A camera head turns endlessly about a fixed vertical shaft, and this hub joins the head to its bearings. Heights are measured down from the head's top face, on the pan axis. The roof has a recess 70.4 mm across and 3 mm deep, then a 52 mm bore down to 8 mm, and six M3 threads on a 61 mm circle, which run from the recess right through the roof. The shaft carries two 6806 bearings (30 x 42 x 7) from 5 to 19 mm down, and a 35 x 42 x 4 lip seal runs on it at the top. A worm wheel turns relative to the hub from 23 mm down; its 36 mm collar reaches up to the bearings. Hub, bearings and wheel are lowered into the roof together. Below the roof, the worm's bracket leaves a radius of 26 mm; the worm itself, 14.4 mm across, crosses 30.4 mm from the axis and 27 mm down. The hub carries 50 N and 1.5 N m of tipping, keeps out dust and splashes, and is made 150 times a year.

Spigot and bearing seat must run true to each other, so the hub is turned from 6061 bar with both cut in one chucking.

- The 70 mm flange, 3 mm thick, fills the recess, and six countersunk M3 screws leave its top flat. Their threads lead into the head outside the O-ring, so the screws are set with medium threadlocker, which seals them.
- The spigot fits the 52 mm bore with 0.03 mm of play. A groove in it takes a 1 mm O-ring, squeezed by a fifth.
- Between seal and upper bearing stands a lip 1 mm thick, bored to 39 mm. The head hangs on it: 50 N over its root of 132 mm² is 0.4 MPa.
- The bearings go in from below, up to that lip. A snap ring without lugs keeps them, because lugs would meet the wheel's collar. Tipping of 1.5 N m puts about 210 N on bearings 7 mm apart.
- Below the roof the body is 48 mm across, 2 mm clear of the bracket and 1 mm clear of the worm, and leaves 3 mm of wall round the bearings. It ends 22.5 mm down, 0.5 mm above the wheel.

CAD program (build123d, mm):

```python
"""Pan hub."""

import math
from build123d import *

HEAD_LOW, HEAD_HIGH = -48, 64  # from the tilt axis
TILT_Z = -HEAD_LOW
HEAD_TOP = TILT_Z + HEAD_HIGH
SLIP = 0.03  # off the shaft, where it slides into a bore
TIGHT = 0.01  # on a shaft and off a seat, for a bearing
CLEAR = {1.6: 1.8, 2: 2.4, 2.5: 2.9, 3: 3.4, 4: 4.5, 5: 5.5, 6: 6.6}
B6806 = (30, 42, 7)
B6806_LIP = 39
PAN_CLIP = (43.2, 1.6)
CORD_DEPTH = 0.8
CORD_GROOVE = 1.4
HEAD_ROOF = 8
PAN_HUB_D, PAN_BODY_D, PAN_HUB_L, PAN_FLANGE_D, PAN_FLANGE_T, PAN_HUB_PCD = 52, 48, 22.5, 70, 3, 61  # the pan wheel passes the hub's seat in the roof
PAN_SEAL = (35, 42, 4)
PAN_BEARING_Z = HEAD_TOP - PAN_SEAL[2] - 1
UNDER = (Align.CENTER, Align.CENTER, Align.MAX)


def ring_of(pcd, count, start=45):
    turns = [math.radians(start + 360 * k / count) for k in range(count)]
    return [(pcd / 2 * math.cos(t), pcd / 2 * math.sin(t)) for t in turns]


def bore(d, depth, lead_in=0):
    Cylinder(d / 2, depth, align=UNDER, mode=Mode.SUBTRACT)
    if lead_in:
        Cone(d / 2, d / 2 + lead_in, lead_in, align=UNDER, mode=Mode.SUBTRACT)


def countersunk(d, depth):
    """For an ISO 10642 head."""
    bore(CLEAR[d], depth, (2.24 * d - CLEAR[d]) / 2)


def turned(*points):
    """Revolves an outline of (diameter, z) about z."""
    revolve(Plane.XZ * Face(Wire.make_polygon([(d / 2, z) for d, z in points])), Axis.Z)


PAN_BEARINGS_LOW = PAN_BEARING_Z - 2 * B6806[2]
PAN_HUB_SCREWS = ring_of(PAN_HUB_PCD, 6, 30)


def ring_groove(d, floor, middle):
    """The corners of an O-ring's groove in a diameter d, in the order of rising z."""
    low, high = middle - CORD_GROOVE / 2, middle + CORD_GROOVE / 2
    return [(d, low), (floor, low), (floor, high), (d, high)]


PAN_RING_Z = -(PAN_FLANGE_T + HEAD_ROOF) / 2
PAN_RING_GROOVE = ring_groove(PAN_HUB_D - SLIP, PAN_HUB_D - 2 * CORD_DEPTH, PAN_RING_Z)

d, seat, top, low = PAN_HUB_D - SLIP, B6806[1] - TIGHT, PAN_BEARING_Z - HEAD_TOP, PAN_BEARINGS_LOW - HEAD_TOP
with BuildPart() as hub:
    turned((seat + 1, 0), (PAN_FLANGE_D, 0), (PAN_FLANGE_D, -PAN_FLANGE_T), (d, -PAN_FLANGE_T), *PAN_RING_GROOVE[::-1], (d, 0.5 - HEAD_ROOF), (d - 1, -HEAD_ROOF), (PAN_BODY_D, -HEAD_ROOF),
           (PAN_BODY_D, 0.5 - PAN_HUB_L), (PAN_BODY_D - 1, -PAN_HUB_L), (seat + 1, -PAN_HUB_L), (seat, 0.5 - PAN_HUB_L), (seat, low - PAN_CLIP[1]), (PAN_CLIP[0], low - PAN_CLIP[1]), (PAN_CLIP[0], low), (seat, low), (seat, top), (B6806_LIP, top), (B6806_LIP, -PAN_SEAL[2]), (seat, -PAN_SEAL[2]), (seat, -0.5))
    with Locations(*PAN_HUB_SCREWS):
        countersunk(3, PAN_FLANGE_T)

result = hub.part
```
